- Keeps fingers and cables out of a greased gear pair under a robot's turntable, and the grease in.
- Datum: ring gear's centre on the platform's top face.
- Ring gear: 402 mm over its teeth, which reach z = 32, where the turning table begins.
- Pinion: centre x = 231, 72 over its teeth, top at z = 26.5. It must be covered from above.
- A pin under the table sweeps round at radius 222, down to z = 31.
- Neighbours on the platform: column washers 44 across at (165, 175) and (-165, -175); a switch nut 20 across at (189, 116).
- The platform has M4 threads at (±195, ±92) and (280, 0).
- Away from the pinion, the platform ends in a straight edge at x = -199.
- Indoor, oil and grease; 2,000 a year.

The ring needs only a fence, since the table closes it from above. The pinion needs a roof. One moulding does both: a ring wall that opens into a hood.

PA6-GF30 stands grease and stays stiff at 2.5 mm. The inside clears the teeth by 4 mm. The top is at z = 30, which leaves 2 mm under the table and 1 mm under the sweeping pin. The hood's ceiling is at 27.5, 1 mm over the pinion.

The fence has 0.7 degrees of draft. The hood has 3, because its core shuts against the steel that forms the fence, and a steeper face there would scuff. Where walls meet, I round the corners by half a wall.

Five flat feet take the screws. The outer four stand 390 mm apart, so shrinkage shifts them noticeably from batch to batch. Their holes are 5 mm for M4.

The platform closes the gears from below, so the whole fence must stand on it. Opposite the pinion the fence's inside reaches x = -205, and a platform that ends at -199 leaves a gap up to 6 mm wide and 98 mm long under the ring's teeth: grease can drip out, and a fingertip or a thin cable can get in. A floor on the guard would have to reach in to 199, and would catch on the teeth, which reach 201, as the guard is lowered over the ring. So I ask the platform's designer to move that edge out by 10 mm, to x = -209. The fence's foot ends at -207.9 and then stands on the platform all round, and the platform still clears the lift motor by over 25 mm.

The model, in FreeCAD:

```python
"""Gear guard. A fence round the ring's teeth that ends 2 under the table, and a hood over the pinion: it keeps fingers and cables out, and grease in.
The platform's top face, z = 0 in the brief, lies at z = 216 here. The fence needs it out to x = -209."""

import math
import FreeCAD as App
import Part
from FreeCAD import Vector

WIDE_M4_HOLE_D = 5
PLATFORM_Z1 = 216
MODULE = 3
RING_TEETH = 132
PINION_TEETH = 22
PINION_X = MODULE * (RING_TEETH + PINION_TEETH) / 2
GUARD_GAP, GUARD_T, GUARD_TOP = 4, 2.5, 246
FENCE_DRAFT, HOOD_DRAFT = 0.7, 3  # the hood's core shuts on the fence's, so it has more draft


def corners(x, y):
    return [(x, y), (-x, y), (-x, -y), (x, -y)]


def rods(places, d, z0, z1):
    """Cylinders at these places, for holes and plain bosses."""
    return [Part.makeCylinder(d / 2, z1 - z0, Vector(x, y, z0)) for x, y in places]


def cone(x, d, z0, z1, draft):
    """A drafted boss that stands on z0 and is d across at z1."""
    height = abs(z1 - z0)
    foot = d / 2 + height * math.tan(math.radians(draft))
    body = Part.makeCone(foot, d / 2, height, Vector(x, 0, z0), Vector(0, 0, z1 - z0))
    # the pinion's seam faces the ring, where the two rooms overlap
    return body.rotated(Vector(x, 0, 0), Vector(0, 0, 1), 180) if x > 0 else body


def rib(a, b, width, z0, z1):
    """A round-ended bar from a to b, this wide."""
    a, b = Vector(*a, z0), Vector(*b, z0)
    along = (b - a).normalize() * (width / 2)
    side = Vector(-along.y, along.x, 0)
    bar = Part.Wire([
        Part.LineSegment(a - side, b - side).toShape(),
        Part.Arc(b - side, b + along, b + side).toShape(),
        Part.LineSegment(b + side, a + side).toShape(),
        Part.Arc(a + side, a - along, a - side).toShape(),
    ])
    return Part.Face(bar).extrude(Vector(0, 0, z1 - z0))


def roots(part, z, width):
    """The edges along which the walls rise from ribs of this width at the level z."""
    return [
        edge for edge in part.Edges
        if isinstance(edge.Curve, Part.Circle) and edge.Curve.Radius > width and abs(edge.CenterOfMass.z - z) < 0.001
    ]


RIB_W = 14
GUARD_BOLTS = [*corners(195, 92), (PINION_X + 49, 0)]
GUARD_ROOMS = [(x, MODULE * (teeth + 2) + 2 * GUARD_GAP) for x, teeth in ((0, RING_TEETH), (PINION_X, PINION_TEETH))]


def pinion_room():
    top = GUARD_TOP - GUARD_T
    room = cone(*GUARD_ROOMS[1], PLATFORM_Z1 - 1, top, HOOD_DRAFT)
    return room.makeFillet(GUARD_T / 2, [edge for edge in room.Edges if abs(edge.CenterOfMass.z - top) < 0.001])


fence, hood = [
    cone(x, d + 2 * GUARD_T, PLATFORM_Z1, GUARD_TOP, lean)
    for (x, d), lean in zip(GUARD_ROOMS, (FENCE_DRAFT, HOOD_DRAFT))
]
guard = fence.fuse(hood).removeSplitter()
# the two upright edges where the hood meets the fence
guard = guard.makeFillet(GUARD_T / 2, [edge for edge in guard.Edges if edge.BoundBox.ZLength > 1])

ribs = [rib((0.9 * x, 0.9 * y), (x, y), RIB_W, PLATFORM_Z1, PLATFORM_Z1 + GUARD_T) for x, y in GUARD_BOLTS]
guard = guard.fuse(ribs).removeSplitter()
guard = guard.makeFillet(GUARD_T / 2, roots(guard, PLATFORM_Z1 + GUARD_T, RIB_W))

guard = guard.cut(cone(*GUARD_ROOMS[0], GUARD_TOP + 1, PLATFORM_Z1 - 1, FENCE_DRAFT))
guard = guard.cut(pinion_room())
guard = guard.cut(rods(GUARD_BOLTS, WIDE_M4_HOLE_D, PLATFORM_Z1 - 1, PLATFORM_Z1 + 4))

result = guard
Part.show(result)
```
